A small coolant hose leaves the back of a radiator tank and has to turn at once to run flat along it. Design the connection, 100,000 a year.

The datum is the centre of the tank's socket, on its end face. The socket is 23 mm across. Its bore is 15.3 mm at the mouth and narrows by 0.5° a side, and a recess 18.2 mm across and 2.7 mm deep at the mouth takes an O-ring of 15 x 2 mm. A screw boss, 10 mm across with a 3.8 mm pilot hole for a 4.8 mm screw, ends flush with the socket 20 mm straight below it.

The hose is made for a 16 mm seat, has a 2.8 mm wall, is pushed on by 22 mm and held by a 9 mm crimped ring. It leaves parallel to the end face, 45° below horizontal, toward the outside of the car. The coolant is hot glycol at 2 bar, which pushes the connection off the tank with about 52 N.

One moulding in PA66-GF30 gives the turn, the hose seat and the fixing together, and stands hot coolant.

A 15 mm pilot enters the socket by 9 mm and carries the O-ring. A 3 mm flange covers the recess, and its ear takes the screw, which also sets the hose's direction. The hose spigot lies 9 mm above the end face and reaches 46 mm from the socket's axis, so the pushed-on hose ends 12.5 mm outside the flange. A bead all round its end, 1 mm high, keeps the ring from slipping off. A web joins spigot and flange near the root. The bores are tapered for their core pins and narrow to 9.8 mm.

The single ear is the weak spot. If it held the 52 N alone, it would bend to about 45 MPa at the screw's head. The pilot takes part of this by bearing in the socket; a hot pressure test must settle it.

CAD program (CadQuery, mm):

```python
"""Side elbow. Its pilot seals in the tank's socket by an O-ring; the ear's screw holds it and sets its direction.

The origin is the centre of the socket's end face. z points off the tank and x along the spigot,
so straight down in the car lies midway between x and y.
"""

from math import cos, radians, sin, tan
import cadquery as cq

CLEAR_SCREW = 5.5
BEAD = 1
BEAD_LENGTH = 9
SIDE_NECK_D = 16
SOCKET_D = 23
ELBOW_TILT, ELBOW_WALL, ELBOW_RISE, ELBOW_REACH, ELBOW_EAR, ELBOW_FLANGE, ELBOW_WEB = 45, 2, 9, 46, 20, 3, 17  # a piece of its own, screwed on
ELBOW_PILOT = (15, 9)
BOSS_D = 10


def polar(r, angle):
    return r * cos(radians(angle)), r * sin(radians(angle))


def upright(*corners):
    """A profile of (radius, height) revolved about z."""
    return cq.Workplane("XZ").polyline(corners).close().revolve(360, (0, 0, 0), (0, 1, 0))


def level(*corners):
    """A profile of (reach, radius) revolved about the spigot's axis."""
    return (
        cq.Workplane("XZ", origin=(0, 0, ELBOW_RISE))
        .polyline(corners)
        .close()
        .revolve(360, (0, 0, 0), (1, 0, 0))
    )


def round_rim(body, centre, radius):
    """Fillet the circular edge about centre."""
    return body.edges(cq.selectors.NearestToPointSelector(centre)).fillet(radius)


def hose_seat(d, start, end):
    """A plain seat, with a bead all round its end."""
    r, rear = d / 2, end - BEAD_LENGTH
    seat = level((start, 0), (start, r), (rear, r), (rear + 0.6, r + BEAD), (rear + 3, r + BEAD), (end, r - 0.3), (end, 0))
    seat = round_rim(seat, (rear + 0.6, 0, ELBOW_RISE), 0.5)
    return round_rim(seat, (rear + 3, 0, ELBOW_RISE), 2)


ELBOW_SCREW = polar(ELBOW_EAR, 90 - ELBOW_TILT)


def elbow_bores():
    r, top = ELBOW_PILOT[0] / 2 - ELBOW_WALL, ELBOW_RISE + SIDE_NECK_D / 2 - ELBOW_WALL
    riser = upright((0, -ELBOW_PILOT[1]), (r + 0.25, -ELBOW_PILOT[1]), (r, top), (0, top))
    riser = round_rim(riser, (0, 0, top), 2)
    inner = r - 0.6
    outlet = level((0, 0), (0, inner), (ELBOW_REACH, inner + ELBOW_REACH * tan(radians(1))), (ELBOW_REACH, 0))
    return riser, outlet


r, top = SIDE_NECK_D / 2, ELBOW_RISE + SIDE_NECK_D / 2 + 0.5

ear = (
    cq.Workplane("XY")
    .center(ELBOW_SCREW[0] / 2, ELBOW_SCREW[1] / 2)
    .slot2D(ELBOW_EAR + BOSS_D + 2, BOSS_D + 2, 90 - ELBOW_TILT)
    .extrude(ELBOW_FLANGE)
)
screw_hole = cq.Workplane("XY").center(*ELBOW_SCREW).circle(CLEAR_SCREW / 2).extrude(ELBOW_FLANGE)
flange = cq.Workplane("XY").circle(SOCKET_D / 2).extrude(ELBOW_FLANGE).union(ear).cut(screw_hole)

pilot = upright(
    (0, -ELBOW_PILOT[1]),
    (ELBOW_PILOT[0] / 2 - 0.6, -ELBOW_PILOT[1]),
    (ELBOW_PILOT[0] / 2, 1.5 - ELBOW_PILOT[1]),
    (ELBOW_PILOT[0] / 2, 0),
    (r + 0.6, 0),
    (r + 0.3, top),
    (0, top),
)
pilot = round_rim(pilot, (0, 0, top), 3)

web = (
    cq.Workplane("YZ")
    .polyline([(-r - 0.2, 0), (r + 0.2, 0), (r + 0.1, ELBOW_RISE), (-r - 0.1, ELBOW_RISE)])
    .close()
    .extrude(ELBOW_WEB)
)

elbow = flange.union(pilot).union(web).union(hose_seat(SIDE_NECK_D, 0, ELBOW_REACH))
for bore in elbow_bores():
    elbow = elbow.cut(bore)

result = elbow
```
